Our table tennis robot hangs on the end of a table. Two steel legs reach under the top and press upwards, and we need the piece between each leg and the table. The leg ends in an upright 12.7 mm round tube, cut square, with at least 30 mm of straight length. Its end stands 9.4 mm below the underside of a 19 mm top. Each leg presses with up to 33 N for as long as the robot hangs there.

The piece must not mark or slip on the wood, and must stay on when the leg folds away. Users swap it by hand for other table thicknesses, so no tools and no glue. Indoor use, 6,000 a year.

Grip, a soft face and a hold without glue all point to rubber, so this is one cap pressed in a mould from natural rubber. It must be a non-staining grade: the antioxidants in many common black rubbers creep out under long contact and discolour wood and lacquer, however lightly the cap presses.

The solid end is 9.4 mm thick and fills the gap between tube and table. Other tops need only another thickness here. The socket is 20 mm deep with a 12.4 mm bore. It stretches by 0.3 mm over the tube, which holds it by friction and still lets a hand pull it off.

The outside tapers from 18 mm at the mouth to 17.2 mm at the top, which helps it out of the mould. A 2 mm radius keeps the top edge from catching as the leg swings under the table. That leaves a flat face about 13 mm across, and 33 N on 137 mm² is 0.24 MPa, gentle on the wood.

The model, in FreeCAD:

```python
"""Leg tip."""

import FreeCAD as App
import Part
from FreeCAD import Vector

TABLE_THICK, THICKEST_TOP = 19, 25.4  # the tips for 19 are fitted; those for 12.7 and 25.4 differ only in their height
TUBE = 12.7
SNUG = 0.3
TIP_THICK = 3 + THICKEST_TOP - TABLE_THICK


tip = Part.makeCone(9, 8.6, 20 + TIP_THICK, Vector(0, 0, -20))
top_edges = [e for e in tip.Edges if e.CenterOfMass.z > TIP_THICK - 0.01]
tip = tip.makeFillet(2, top_edges)
tip = tip.cut(Part.makeCylinder((TUBE - SNUG) / 2, 20, Vector(0, 0, -20)))

result = tip
Part.show(result)
```
